The race is the ring in a tool plate that twelve Ø16 locking balls catch behind; 1,000 a year. Depths are from the coupling face.

It sits in an aluminium recess, Ø146 × 13 deep, and must finish flush. Twelve M6 screws come from behind on R65.5, every 30° from 15°, reaching to depth 1. A collar of Ø105, with a 1 mm radius at its root, passes through the middle.

With the plates shut, the balls' centres lie at R49.85, depth 14. A cam pushes them outward with 25.9 kN in all; from that we need 31 kN pulling the plates together, at a greased friction of 0.1. When the plates start 2 mm apart, the balls first touch the ring at about R47.2 and must slide behind it smoothly. On release, the ring itself pushes them back in. The cavity behind is Ø118.

The contact slope decides the clamp. For 31 kN from 25.9 kN at this friction, the balls must push at 59.4° or more from the radial. I take 61°: 25.9 / (1/tan 55.3° + 0.1) = 33 kN.

Each ball then presses with 33 / (12 × (sin 61° − 0.1 × cos 61°)) = 3.3 kN on a small spot, so the ring is 440C at 58 HRC. The track is hollow, with a 20 mm radius, which fits the ball more closely than a straight cone and lowers the pressure. I still estimate 4.1 GPa, which is to be tested.

A 1.2 mm radius blends the track into the bore, so the balls roll round the nose when the plates are apart. The bore is Ø105.4, 0.2 mm clear of the collar a side, and its 2.8 mm chamfer leads the collar in and clears its root.

The ring is turned from tube and tapped before hardening. Then faces, register, bore and track are ground.

The model, in CadQuery:

```python
"""Race, with the coupling face at z = 0 and the ring below it.

BALL_Z and the unlocked cam's heights, CAM_FACE_Z to SHOULDER_Z, count the other way: into the tool plate.
"""

from math import cos, radians, sin, sqrt, tan
import cadquery as cq

EDGE = 0.5
RING_R = 73  # the recess for the race
REGISTER_PLAY = 0.03  # a side
BALL_D = 16
BALL_Z = 14
CAM_FACE_Z = 9
CAM_FACE_R = 38
KNEE_R, CREST_R, LIFT_ANGLE = 39.5, 41.6, 20  # this taper lifts a 300 kg tool across a gap of 2
SAFE_ANGLE, SAFE_L = 5, 3  # this reverse taper keeps the tool on without air
SHOULDER_R, DRAW_ANGLE = 41.85, 12  # this taper closes the faces
LOCK_ANGLE = 4.5
KNEE_Z = CAM_FACE_Z - (KNEE_R - CAM_FACE_R)  # the entry taper is 45 degrees
CREST_Z = KNEE_Z - (CREST_R - KNEE_R) / tan(radians(LIFT_ANGLE))
VALLEY_R, VALLEY_Z = CREST_R - SAFE_L * tan(radians(SAFE_ANGLE)), CREST_Z - SAFE_L
SHOULDER_Z = VALLEY_Z - (SHOULDER_R - VALLEY_R) / tan(radians(DRAW_ANGLE))
LOCK_TRAVEL = 17.3  # the faces close here; the rest of the stroke draws 0.26 more, for give, tolerances and wear
RACE_BORE_R, RACE_LEAD, RACE_SCREW_R, RACE_SCREW_ANGLES, RACE_CSK = 52.7, 2.8, 65.5, range(15, 360, 30), 7.6
RACE_T, RACE_ANGLE = 13, 61  # the angle is that of the locked balls' push, from the radial
TRACK_R, RACE_NOSE = 20, 1.2  # the track is ground hollow to spread that push, and rounded into the bore
CAVITY_R = 59
BALL_LOCK_R = SHOULDER_R + (SHOULDER_Z + LOCK_TRAVEL - BALL_Z) * tan(radians(LOCK_ANGLE)) + BALL_D / 2 / cos(radians(LOCK_ANGLE))
TRACK_AT = (BALL_LOCK_R - (TRACK_R - BALL_D / 2) * cos(radians(RACE_ANGLE)), -BALL_Z - (TRACK_R - BALL_D / 2) * sin(radians(RACE_ANGLE)))


def polar(r, angle):
    return r * cos(radians(angle)), r * sin(radians(angle))


def on_track(r):
    """The (r, z) point of the track at radius r."""
    return r, TRACK_AT[1] + sqrt(TRACK_R**2 - (r - TRACK_AT[0]) ** 2)


REGISTER_R = RING_R - REGISTER_PLAY

race = (
    cq.Workplane("XZ")
    .moveTo(RACE_BORE_R + RACE_LEAD, 0)
    .lineTo(REGISTER_R - EDGE, 0)
    .lineTo(REGISTER_R, -EDGE)
    .lineTo(REGISTER_R, 1 - RACE_T)
    .lineTo(REGISTER_R - 1, -RACE_T)
    .lineTo(CAVITY_R, -RACE_T)
    .lineTo(*on_track(CAVITY_R))
    .threePointArc(on_track((CAVITY_R + RACE_BORE_R) / 2), on_track(RACE_BORE_R))
    .lineTo(RACE_BORE_R, -RACE_LEAD)
    .close()
    .revolve(360, (0, 0, 0), (0, 1, 0))
)
race = (
    race.edges()
    .filter(lambda e: e.geomType() == "CIRCLE" and abs(e.radius() - RACE_BORE_R) < 1e-3)
    .edges("<Z")
    .fillet(RACE_NOSE)
)
race = (
    race.faces(">Z")
    .workplane(origin=(0, 0, 0))
    .pushPoints([polar(RACE_SCREW_R, a) for a in RACE_SCREW_ANGLES])
    .cskHole(6, RACE_CSK, 90)
)

result = race
```
